A soft tube, 22.6 mm outside, hangs from a laboratory stand between two spring strips. Both strips hang from one M5 bolt, 42 mm above the tube's axis, and a wing nut draws them together. This part sits on the bolt between them and sets their distance: the inner faces must stay 22.1 mm apart, so that each presses 0.25 mm into the tube however hard the nut is turned. The strips' round eyes are 14 mm across. A hand gives the nut about 1 N·m, or roughly 1000 N along the bolt. Water may drip on it. One is used per stand, 15 a year.

The length is what matters: it turns a hand-tightened nut into a fixed squeeze on a soft tube. A plain sleeve, turned and faced to 22.1 mm, does that with two parallel ends.

It is 14 mm in diameter, like the strips' eyes, so nearly the whole eye is backed and the strips hang square. The 5.2 mm hole slides over the M5 bolt. Inside their chamfers the end faces have π/4 x (13² - 5.2²) = 111 mm², so 1000 N gives only 9 MPa and the length does not change noticeably.

Stainless steel 303 turns easily and does not rust under drips. The outer edges have 0.5 mm chamfers, since fingers are close by when the nut is turned.

CAD program (CadQuery, mm):

```python
"""Jaw barrel."""

import cadquery as cq

WALL = 1.3
NECK_BORE = 20
NECK_D = NECK_BORE + 2 * WALL
JAW_SQUEEZE = 0.25  # each jaw springs on the neck with about 14 N
BARREL_D = 14
SPINDLE_D = 5

JAW_R = NECK_D / 2 - JAW_SQUEEZE

result = (
    cq.Workplane("XY", origin=(0, 0, -JAW_R))
    .circle(BARREL_D / 2)
    .extrude(2 * JAW_R)
    .faces("<Z or >Z")
    .edges()
    .chamfer(0.5)
    .cut(
        cq.Workplane("XY", origin=(0, 0, -JAW_R))
        .circle(SPINDLE_D / 2 + 0.1)
        .extrude(2 * JAW_R)
    )
)
```
